This hollow shaft carries a welding robot's forearm, and turns it ±200° under about 1,000 N m of bending and 130 N m of torque at peak; 1,000 are made yearly. Measured back from the forearm's end face, which has a 68 mm socket 4 mm deep and nine M6 threads at 53.5 mm radius in 30° steps (none on the side where the forearm is cut away), a 130 mm lip seal lies at 20 to 32 mm and a 120 x 150 x 16 mm bearing at 59 to 75 mm, whose inner ring is clamped from behind by a ring gear of 94 mm bore that enters it by 4 mm and has twelve M5 screws on a 110 mm circle. Inside go a 55 mm pipe and a cable liner, which tapers from 91.4 mm across at 70 mm from the forearm to 89.3 mm at 8 mm, with two M4 screws at 39 mm radius, 30° above the middle on either side, and a chute 80° wide that leaves at the bottom, out to 44.3 mm radius.

The 94 mm bore carries on that of the ring gear and clears the liner by over 1 mm all round, and the bearing allows 120 mm outside. In the 130 mm section, 1,000 N m gives less than 10 MPa, screw bores included, so the shape follows the room for screws and cables. The C45 is turned from solid bar: the floor's 60 mm hole would ask for a hollow bar with a smaller hole still, which is not a stock size at this outside diameter.

The bearing seat is 11 mm long, which leaves the rest of the ring's 16 mm to the gear's pilot. Its shoulder runs on as the seal's 130 mm track, which is induction-hardened and ground. The seal comes on over this end. A plain 0.5 mm chamfer would start at 129 mm, and the lip, which is smaller than that when free, could catch there and leak. So a smooth lead of 17° rises from 126 to 130 mm over a length of 6.5 mm, polished and with its edges rounded. It ends 20 mm short of the seal, and still leaves the bearing a shoulder 3 mm high.

An 8 mm floor closes the front round a 60 mm hole, with a notch for the chute. The nine M6 heads are reached through 10.5 mm bores along the wall. These leave about 1.25 mm toward the bearing seat, a thin place accepted for the large bore, and the seat is ground after drilling. The M5 threads stand between them.

CAD program (CadQuery, mm):

```python
"""J4 spindle, on the x axis: the forearm's end face lies at x = 288, the shaft runs back from it toward -x, z points up, and the forearm is cut away toward -y."""

from math import cos, radians, sin, tan
import cadquery as cq

LEAD = 0.5
PITCH = {3: 0.5, 4: 0.7, 5: 0.8, 6: 1, 8: 1.25, 10: 1.5, 12: 1.75, 16: 2}
CLEARANCE = {3: 3.4, 4: 4.5, 5: 5.5, 6: 6.6, 8: 9, 10: 11, 12: 13.5, 16: 18}
BEARINGS = {"RB12016": (120, 150, 16)}
SEALS = {"J4 front seal": (130, 150, 12)}
SLIP, TIGHT = 0.04, 0.02  # a pilot's play and a press fit's interference, both on the shaft
DRUM_FRONT = 268
J4_BEARING = 213
SPINDLE_END = 218
SPINDLE_FLOOR = 280
RING4_FACE = 194
J4_BORE = 94
FOREARM_REAR = 288
PASSAGE = 60


def polar(r, angle):
    return r * cos(radians(angle)), r * sin(radians(angle))


def circle_of(pcd, count, start=0):
    return [polar(pcd / 2, start + 360 * k / count) for k in range(count)]


def front(x):
    return cq.Workplane("YZ", origin=(x, 0, 0))


def half_section(points):
    """Corners (diameter, z) or (diameter, z, chamfer) of a turned section, as (radius, z) with the chamfers cut."""
    corners = [(cq.Vector(p[0] / 2, p[1]), p[2] if len(p) > 2 else 0) for p in points]
    out = []
    for (a, _), (b, size), (c, _) in zip(corners[-1:] + corners, corners, corners[1:] + corners[:1]):
        out += [b + (a - b).normalized() * size, b + (c - b).normalized() * size] if size else [b]
    return [(p.x, p.y) for p in out]


def turned(points):
    """Revolves a turned section about the z axis."""
    return cq.Workplane("XZ").polyline(half_section(points)).close().revolve(360, (0, 0, 0), (0, 1, 0))


def drilling(d, depth, thread=0, length=0):
    """A drilled hole, running up from the origin; with a thread of that size over a length."""
    mouth = [(thread, 0), (thread, length), (d, length)] if thread else [(d, 0)]
    return turned([(0, 0), *mouth, (d, depth), (0, depth + d / 2 * tan(radians(20)))])


def tapped(size, length):
    return drilling(round(size - PITCH[size] + 0.01, 1), length + 2 * PITCH[size], size, length)


SPINDLE_GRIP = 11
SPINDLE_SPOTS = [polar(53.5, a) for a in range(-120, 121, 30)]
RING4_LENGTH, RING4_GRIP = 40, SPINDLE_END - RING4_FACE + 4
RING4_SPOTS = circle_of(110, 12, 15)
LINER_SPOTS = [polar(39, a) for a in (150, 30)]
SPINDLE_PILOT = 68
SPINDLE_SEAT, SPINDLE_SHOULDER, SPINDLE_TRACK = BEARINGS["RB12016"][0] + TIGHT / 2, J4_BEARING + BEARINGS["RB12016"][2], SEALS["J4 front seal"][0]
TRACK_LEAD_D, TRACK_LEAD_L = 126, 6.5  # 17 degrees, polished and with rounded edges, for the seal's lip
J4_SPINDLE = [(J4_BORE, SPINDLE_END, LEAD), (SPINDLE_SEAT, SPINDLE_END, LEAD), (SPINDLE_SEAT, SPINDLE_SHOULDER), (TRACK_LEAD_D, SPINDLE_SHOULDER), (SPINDLE_TRACK, SPINDLE_SHOULDER + TRACK_LEAD_L),
              (SPINDLE_TRACK, DRUM_FRONT + 2), (149, DRUM_FRONT + 2, 1), (149, FOREARM_REAR, 1), (SPINDLE_PILOT - SLIP, FOREARM_REAR), (SPINDLE_PILOT - SLIP, FOREARM_REAR + 3, LEAD),
              (PASSAGE, FOREARM_REAR + 3, 1), (PASSAGE, SPINDLE_FLOOR, 1), (J4_BORE, SPINDLE_FLOOR)]


def cable_notch(toward):
    """The way of the wrist's cables past the conduit pipe"""
    spots = [polar(r, toward + angle) for r, angle in ((10, 0), (36, -27), (36, -9), (36, 9), (36, 27))]
    return front(SPINDLE_FLOOR - 1).polyline(spots).close().offset2D(8.5, "arc").extrude(13)


# One of the two dots that stand in line when an axis is at zero
SPINDLE_MARK = drilling(2.5, 2).rotate((0, 0, 0), (1, 0, 0), 180).translate((DRUM_FRONT + 6, 0, 74.5 + 1))

ring4_thread = tapped(5, RING4_LENGTH - RING4_GRIP + 2 * PITCH[5]).val()
ring4_threads = front(SPINDLE_END).pushPoints(RING4_SPOTS).eachpoint(lambda loc: ring4_thread.moved(loc), True)
counterbores = front(SPINDLE_END).pushPoints(SPINDLE_SPOTS).circle(10.5 / 2).extrude(FOREARM_REAR - SPINDLE_GRIP - SPINDLE_END)
screw_holes = front(FOREARM_REAR).pushPoints(SPINDLE_SPOTS).circle(CLEARANCE[6] / 2).extrude(-SPINDLE_GRIP - 0.5)
liner_threads = front(FOREARM_REAR).pushPoints(LINER_SPOTS).circle(4 / 2).extrude(-10)

spindle = (
    cq.Workplane("XY")
    .polyline([(x, r) for r, x in half_section(J4_SPINDLE)])
    .close()
    .revolve(360, (0, 0, 0), (1, 0, 0))
    .cut(counterbores)
    .cut(cable_notch(-90))
    .cut(ring4_threads)
    .cut(screw_holes)
    .cut(liner_threads)
    .cut(SPINDLE_MARK)
)

result = spindle
```
